A battery of 72 g, 34 mm wide and 14 high, slides nose-first out of a cradle in a dry underwater housing, and this part has to shut the cradle's mouth yet come away with a hex key at every charge. From the housing's centre line, in the plane of the mouth, the pack reaches from 14 to 28 mm below, two M3 threaded inserts sit 16.5 below and 21.5 to either side, and a camera's underside lies 10 below; allow 7 N from the pack in a bump, and five parts a year.

A plain bar across the mouth is enough. It is sintered in nylon, lying flat, since the tray beside it is a printed job anyway and five bars need no set-up of their own.

The two holes are 43 mm apart and 3.4 mm wide for M3 screws. Round ends of 8 mm give each screw head its seat. The bar's top edge then lies 12.5 mm below the centre line, 2.5 under the camera, and its lower edge at 20.5, so it covers the upper 6.5 mm of the pack. That blocks the way out without hiding the whole battery.

With 7 N in the middle, the bending moment is 7 × 43 / 4 = 75 N mm. A section 8 wide and 3 thick has a modulus of 12 mm³, so the stress is about 6 MPa, which is low for nylon.

CAD program (CadQuery, mm):

```python
"""Battery keeper. The origin is midway between the screws, 16.5 mm below the housing's centre line, on the face toward the battery; x points up and z toward the nose."""

import cadquery as cq

M3_CLEAR = 3.4
POST_D = 8
KEEPER_PITCH = 43
KEEPER_Z = -16.5
KEEPER_T = 3
KEEPER_SCREWS = [(s * KEEPER_PITCH / 2, KEEPER_Z) for s in (-1, 1)]

keeper = (
    cq.Workplane("XY")
    .slot2D(KEEPER_PITCH + POST_D, POST_D, 90)
    .pushPoints([(0, y) for y, _ in KEEPER_SCREWS])
    .circle(M3_CLEAR / 2)
    .extrude(KEEPER_T)
)

result = keeper
```
